A wafer polisher's basin drains by gravity through the wall of its aluminium housing. This fitting joins the hose inside to the customer's hose outside. Sizes in mm, from an upright plane 1.2 outside the wall, which leans by 2°.
- Port: G1 thread, 18 deep, with a 45° countersink 40 across at that plane. The fitting goes in from outside.
- Hoses: 25 bore at both ends. The inner one is held by a worm-drive clip with a 9 mm band.
- Flow: 1.8 l/min of water with silica slurry, pH 10, 15 to 30 °C, no pressure. The passage must be at least 19 wide, with no step inside the fitting to catch silt.
- Outside, the fitting stands in a corner recess 74 deep, with a wall 30 to one side of its axis.
- It must tighten with a spanner.
- 120 a year.

The drain needs a wide, smooth passage that keeps slurry off the aluminium. I turn the fitting from PVC rod, which stands pH 10; 120 a year would not repay a mould.

A straight 19 mm bore runs through all 88 mm. At 1.8 l/min the water would fill it at only 30,000 / 284 = 106 mm/s, so gravity is enough. Each tail is 25 mm outside, with a 3 mm wall and a bead of 26 mm that the hose stretches over. The inner bead still passes through the G1 port, so the fitting screws in from outside. Between bead and thread there is room for the clip.

The collar, 40 mm across, has a 45° cone underneath that seats in the port's countersink. Six flats, 36 mm across, are for the spanner; the corners between them stay round, at 40 mm. They cut into the cone's rim but leave a full ring from 33.2 to 36 mm to seat on. The outer tail ends 45 mm from the wall, well inside the recess.

The recess is why there are six flats. Two would take only an open 36 mm spanner. Its head is about 76 mm wide and reaches 38 mm from the axis, and the recess's side wall is only 30 mm away: when the flats stood upright, the spanner wouldn't go on. With six, a tubular box spanner, about 50 mm outside, goes on over the tail and clears that wall by 5 mm.

The model, in CadQuery:

```python
"""Drain outlet, stood upright: z = 0 is the plane 1.2 outside the wall, and z points outward."""

import cadquery as cq

G1 = 33.249
DRAIN_D = 25
DRAIN_BORE = 19
OUTLET_IN = 44
OUTLET_THREAD, OUTLET_RELIEF, OUTLET_COLLAR = 19, (30, 4), (40, 8, 36)
HOSE_BEAD = 0.5
OUTLET_CONE = (OUTLET_COLLAR[0] - G1) / 2


def hose_tail(end, side):
    """The lead-in and bead at a tail's end; the tail lies over it (1) or under it (-1)."""
    r = DRAIN_D / 2
    return [(DRAIN_BORE / 2, end), (r - 1, end), (r + HOSE_BEAD, end + 3 * side), (r + HOSE_BEAD, end + 4 * side), (r, end + 5.5 * side)][::side]


r, neck, relief, (collar, height, flats) = DRAIN_D / 2, OUTLET_RELIEF[0] / 2, OUTLET_RELIEF[1], OUTLET_COLLAR
outlet = (
    cq.Workplane("XZ")
    .polyline([
        *hose_tail(-OUTLET_IN, 1),
        (r, -OUTLET_THREAD),
        (neck, -OUTLET_THREAD),
        (G1 / 2, 1.5 - OUTLET_THREAD),
        (G1 / 2, -OUTLET_CONE - relief),
        (neck, -OUTLET_CONE - relief),
        (neck, -OUTLET_CONE),
        (G1 / 2, -OUTLET_CONE),
        (collar / 2, 0),
        (collar / 2, height),
        (r, height),
        *hose_tail(OUTLET_IN, -1),
    ])
    .close()
    .revolve(360, (0, 0), (0, 1))
)
flat_cutters = cq.Workplane("XY").polarArray((flats + 10) / 2, 0, 360, 6).box(10, collar, 2 * height)  # for a tubular box spanner

result = outlet.cut(flat_cutters)
```
